Background: a small air valve inside a pump has four O-rings in one bore, with a sleeve sliding through them. Three identical spacers hold the rings apart and let air through to the sleeve.

Requirements:
- Bore 22 mm; sleeve 17 mm in diameter, sliding 4 mm each way.
- O-rings have 3 mm cord and stand 7.5 mm apart, centre to centre. Squeezed to 2.5 mm radially, they need some room to spread lengthwise.
- A 2.5 mm air hole enters the bore midway between each pair of rings. Air must pass whichever way the spacer is turned, and the rings must not touch the hole's edge.
- Air at 8.3 bar on one or both sides of a ring; no oil.
- 12,000 a year.

A length of 4.1 mm leaves each O-ring 3.4 mm, enough for the squeezed cord to spread. It also covers the 2.5 mm air hole with 0.8 mm to spare at each side, so the rings stay clear of its edge.

Air must get in at any angle, so a groove 2 mm wide and 1 mm deep runs round the outside. From it, two opposite windows lead to the sleeve; with their draft they are about 6.2 × 1.6 mm at the spacer's inside. Together they have about 20 mm² of opening, against 4.9 mm² for the air hole. The groove is the narrowest place: when the windows stand a quarter turn from the hole, air goes round both ways through 1.9 mm² each, 3.8 mm² in all. That is 22% less than the hole, but air still passes at any angle.

The outside is 21.85 mm, for a loose fit in the bore, and the inside 17.4 mm, so the sleeve rubs only on the O-rings.

Polypropylene is enough, since the spacer carries only ring loads. At 12,000 a year it is injection moulded. The two windows lie along the mould's opening direction, and one pin forms the bore.

The part in FreeCAD (millimetres):

```python
"""Pilot spacer."""

import math

import FreeCAD as App
import Part
from FreeCAD import Vector

BORE_D = 22
SLEEVE_D = 17
SPACER_L, SPACER_D = 4.1, BORE_D - 0.15

SLEEVE_ROOM = SLEEVE_D + 0.4


def oblong(length, width, radius, z):
    x, y = length / 2 - radius, width / 2 - radius
    centres = [(x, y), (-x, y), (-x, -y), (x, -y)]
    arcs = [
        Part.makeCircle(radius, Vector(cx, cy, z), Vector(0, 0, 1), 90 * i, 90 * i + 90)
        for i, (cx, cy) in enumerate(centres)
    ]
    edges = []
    for arc, following in zip(arcs, arcs[1:] + arcs[:1]):
        edges.append(arc)
        edges.append(Part.makeLine(arc.Vertexes[-1].Point, following.Vertexes[0].Point))
    return Part.Wire(edges)


# A lantern ring: a groove outside, and two windows to the sleeve
inner, outer, end, groove = SLEEVE_ROOM / 2, SPACER_D / 2, SPACER_L / 2, 1
profile = [
    (inner, -end),
    (outer, -end),
    (outer, -groove),
    (outer - 1, 0.1 - groove),
    (outer - 1, groove - 0.1),
    (outer, groove),
    (outer, end),
    (inner + 0.05, end),
]
points = [Vector(x, 0, z) for x, z in profile]
part = Part.Face(Part.makePolygon(points + points[:1])).revolve(
    Vector(0, 0, 0), Vector(0, 0, 1), 360
)

# The windows widen outwards by 0.75 degrees a side
flare = outer * math.tan(math.radians(0.75))
window = Part.makeLoft(
    [
        oblong(6, 1.4, 0.5, 0),
        oblong(6 + 2 * flare, 1.4 + 2 * flare, 0.5 + flare, outer),
    ],
    True,
    True,
)

result = part
for angle in (90, -90):
    result = result.cut(window.rotated(Vector(0, 0, 0), Vector(1, 0, 0), angle))
Part.show(result)
```
